Twenty a year of this tapering tail section are needed, for an underwater vehicle working at 300 m in sea water. Distances run aft from the front joint face; angles from top toward starboard.
- Front: Ø230 hull. Its spigot is Ø210 f7, 35 long, Ø211.8 over the first 13.5, with O-rings. Eight countersunk M5 at 10: every 45° from 22.5°, but 286.5° for 292.5°.
- Rear, at 315: thruster, Ø95, tapering 18°. Its spigot, Ø84 f7 and Ø85.8 over the first 13.5, enters from behind. Four M5 button screws at 305, on the diagonals.
- Four Ø12 fin shafts at 143, on the diagonals. Each has Ø17 press bushes and O-rings between radii 76 and 97; outer flange Ø22. Gears inside reach radius 71.5.
- Servo plate Ø208, seated at 49: four M4, radius 98, diagonals; Ø4 dowels at 90° and 290°.
- Handle: M5 at 57, ±8.5°, and 143, ±9.5°.

Both ends and the 18° taper fix the outside: an arc of radius 680, tangent to the front hull, runs into a cone. I turn it from 6061-T6 hollow bar, because its main seats, the fin bores apart, are round about one axis. It is then hard anodised and painted.

Inside, the wall stays at radius 72 round the fin shafts. That clears the gears and leaves 28 mm of metal at the shafts, enough for both bushes and the seals. The fin bores have a lead-in, so that the O-rings are not cut. Further forward I open the bore to radius 93, which leaves a ledge for the servo plate, and to 101 in one bay. Apart from the rear socket, the thinnest wall is there, 5.8 mm, at 3.0 × 107 / 5.8 = 55 MPa against a yield of about 276. Both socket mouths are widened to match the spigots, so the O-rings slide past the screw holes.

CAD program (build123d, mm):

```python
"""Tail cone. Its origin is on the axis at the front joint face; x runs forward, y to port and z up.

Stations (_X, _SEAM) count forward from near the vehicle's stern; the front joint face is at 455.
"""

import math
from build123d import *

HULL_R = 115
PITCH = {3: 0.5, 4: 0.7, 5: 0.8, 6: 1.0, 8: 1.25}  # ISO 261 coarse threads
CLEARANCE = {3: 3.4, 4: 4.5, 5: 5.5, 6: 6.6}  # ISO 273 medium
COUNTERSINK = 2.24  # ISO 10642: head over thread diameter
DOWEL_D = 4
DOWEL_DEPTH = 8
KEY_STEP = 6  # degrees; the odd screw of the front joint lies to port
UP = (Align.CENTER, Align.CENTER, Align.MIN)


def radial(x, angle, r):
    """A place whose z points away from the hull's axis."""
    return Pos(x, 0, 0) * Rot(angle, 0, 0) * Pos(0, 0, r)


def ahead(x, y=0, z=0):
    """A place whose z points to the nose, with its x to port and its y up."""
    return Pos(x, y, z) * Plane.YZ.location


def circle_of(place, r, count, first=0):
    return [place * Rot(0, 0, first + 360 / count * k) * Pos(r, 0, 0) for k in range(count)]


def keyed(count):
    """The angles of a ring of screws. One is out of step, so that the joint goes together one way only."""
    return [360 / count * (k + 0.5) - KEY_STEP * (k == count - 2) for k in range(count)]


def raised(places, height):
    return [place * Pos(0, 0, height) for place in places]


def from_station(x, places):
    """The places as a piece sees them whose origin is on the axis at this station."""
    return [Pos(-x, 0, 0) * place for place in places]


def profile_from(x, profile):
    return [(point[0] - x, *point[1:]) for point in profile]


THRUSTER_SEAM = 140
TAIL_SEAM = 455
NOSE_SEAM = 1758
TAIL_ARC, TAIL_SLOPE = 680, 18
CONE_X = TAIL_SEAM - TAIL_ARC * math.sin(math.radians(TAIL_SLOPE))
NOSE_ARC = 740


def skin_r(x):
    if x < CONE_X:
        return skin_r(CONE_X) - (CONE_X - x) * math.tan(math.radians(TAIL_SLOPE))
    arc, run = (TAIL_ARC, TAIL_SEAM - x) if x < TAIL_SEAM else (NOSE_ARC, max(x - NOSE_SEAM, 0))
    return HULL_R - arc + math.sqrt(arc**2 - run**2)


def on_skin(x, angle):
    """A place on the skin whose z is square to it."""
    slope = math.degrees(math.atan2(skin_r(x + 0.1) - skin_r(x - 0.1), 0.2))
    return radial(x, angle, skin_r(x)) * Rot(0, -slope, 0)


SOCKET_R = 105
STEP = 1
STEP_LENGTH = 13.5
STEP_RAMP = 3
SEAM_SCREW_SETBACK, SEAM_SCREW_SUNK, SEAM_SCREW_REACH = 10, 0.2, 7.2
SECTION_ANGLES = keyed(8)
TAIL_SEAM_SCREWS = [radial(TAIL_SEAM - SEAM_SCREW_SETBACK, a, HULL_R) for a in SECTION_ANGLES]


def socket_mouth(seam, way, r):
    """The profile of a socket from its seam inward; way is 1 if it runs forward from there."""
    return [(seam + way * x, r + rise) for x, rise in ((0, STEP + 0.5), (1, STEP), (STEP_LENGTH + 0.5, STEP), (STEP_LENGTH + 0.5 + STEP_RAMP, 0))]


FOOT_SCREW_REACH = 7.6
AFT_HANDLE_SCREWS = [on_skin(x, side * a) for x, a in ((312, 9.5), (398, 8.5)) for side in (-1, 1)]
FIN_X = 312
FIN_ANGLES = (45, 135, 225, 315)
FINS = [radial(FIN_X, angle, 0) for angle in FIN_ANGLES]
GLAND_BORE, GLAND_NECK, GLAND_FLOOR_R, GLAND_SEAT_R, GLAND_SEAT_D, GLAND_LEAD_IN = 17, 15, 76, 97, 23, 0.6
THRUSTER_SOCKET_R = 42
THRUSTER_SCREW_R, THRUSTER_SCREW_SEAT_D = 48.5, 11
THRUSTER_SCREWS = [radial(THRUSTER_SEAM + SEAM_SCREW_SETBACK, angle, THRUSTER_SCREW_R) for angle in FIN_ANGLES]
FIN_RING_R, FIN_RING_X, SERVO_PLATE_X, SERVO_LEDGE_R = 72, 328, 406, 93
TAIL_BAY, TAIL_BAY_R = (350 - TAIL_SEAM, 390 - TAIL_SEAM), 101
TAIL_OUTSIDE = profile_from(TAIL_SEAM, [
    (THRUSTER_SEAM, skin_r(THRUSTER_SEAM)), (CONE_X, skin_r(CONE_X)), (TAIL_SEAM - 0.6, skin_r(TAIL_SEAM - 0.6), TAIL_ARC), (TAIL_SEAM, HULL_R - 0.6)])
TAIL_INSIDE = profile_from(TAIL_SEAM, [
    *socket_mouth(THRUSTER_SEAM, 1, THRUSTER_SOCKET_R), (176, THRUSTER_SOCKET_R), (180, 54), (236, FIN_RING_R),
    (FIN_RING_X, FIN_RING_R), (FIN_RING_X, SERVO_LEDGE_R), (SERVO_PLATE_X, SERVO_LEDGE_R), (SERVO_PLATE_X, SOCKET_R),
    *reversed(socket_mouth(TAIL_SEAM, -1, SOCKET_R))])
SERVO_PLATE = ahead(SERVO_PLATE_X)
SERVO_PLATE_SCREW_R = 98
SERVO_PLATE_SCREWS = circle_of(SERVO_PLATE, SERVO_PLATE_SCREW_R, 4, 45)
CORE_DOWELS = [SERVO_PLATE * Rot(0, 0, angle) * Pos(SERVO_PLATE_SCREW_R, 0, 0) for angle in (20, 180)]  # off a diameter: the servo plate seats one way only


def tap_depth(size, reach):
    """How deep a blind hole is tapped for a screw that reaches so far in."""
    return reach + 1.6 * PITCH[size]


def drill_depth(size, reach):
    return tap_depth(size, reach) + 1.6 * PITCH[size]


def blind_threads(places, size, reach):
    with Locations(*places):
        Hole(size / 2, tap_depth(size, reach))
        Hole((size - PITCH[size]) / 2, drill_depth(size, reach))


def seam_screw_holes(places):
    with Locations(*places):
        CounterSinkHole(CLEARANCE[5] / 2, 5 * COUNTERSINK / 2 + SEAM_SCREW_SUNK, HULL_R - SOCKET_R + 1, 90)


def turn(outside, inside=None, axis=Axis.X, mode=Mode.ADD):
    """Revolves two profiles of (place along the axis, radius[, radius of the arc that ends there])."""
    inside = inside or [(outside[0][0], 0), (outside[-1][0], 0)]
    points = [*outside, *reversed(inside), outside[0]]
    with BuildSketch(Plane.XY if axis == Axis.X else Plane.ZX) as half:
        with BuildLine():
            for start, end in zip(points, points[1:]):
                if len(end) > 2:
                    RadiusArc(start[:2], end[:2], end[2])
                else:
                    Line(start[:2], end)
        make_face()
    revolve(half.sketch, axis, mode=mode)


def grooves(spans, inner, outer, axis=Axis.X):
    with BuildSketch(Plane.XY if axis == Axis.X else Plane.ZX) as section:
        for start, end in spans:
            with Locations((start, inner)):
                Rectangle(end - start, outer - inner, align=Align.MIN)
    revolve(section.sketch, axis, mode=Mode.SUBTRACT)


with BuildPart() as cone:
    turn(TAIL_OUTSIDE, TAIL_INSIDE)
    grooves([TAIL_BAY], SERVO_LEDGE_R - 1, TAIL_BAY_R)
    seam_screw_holes(from_station(TAIL_SEAM, TAIL_SEAM_SCREWS))
    with Locations(*from_station(TAIL_SEAM, raised(FINS, GLAND_SEAT_R))):
        Cylinder(GLAND_SEAT_D / 2, 10, align=UP, mode=Mode.SUBTRACT)
        CounterSinkHole(GLAND_BORE / 2, GLAND_BORE / 2 + GLAND_LEAD_IN, GLAND_SEAT_R - GLAND_FLOOR_R, 90)
        Hole(GLAND_NECK / 2, GLAND_SEAT_R - FIN_RING_R + 2)
    with Locations(*from_station(TAIL_SEAM, THRUSTER_SCREWS)):
        Cylinder(THRUSTER_SCREW_SEAT_D / 2, 10, align=UP, mode=Mode.SUBTRACT)
        Hole(CLEARANCE[5] / 2, THRUSTER_SCREW_R - THRUSTER_SOCKET_R + 1)
    blind_threads(from_station(TAIL_SEAM, AFT_HANDLE_SCREWS), 5, FOOT_SCREW_REACH)
    blind_threads(from_station(TAIL_SEAM, SERVO_PLATE_SCREWS), 4, SEAM_SCREW_REACH)
    with Locations(*from_station(TAIL_SEAM, CORE_DOWELS)):
        Hole(DOWEL_D / 2, DOWEL_DEPTH + 1)

result = cone.part
```
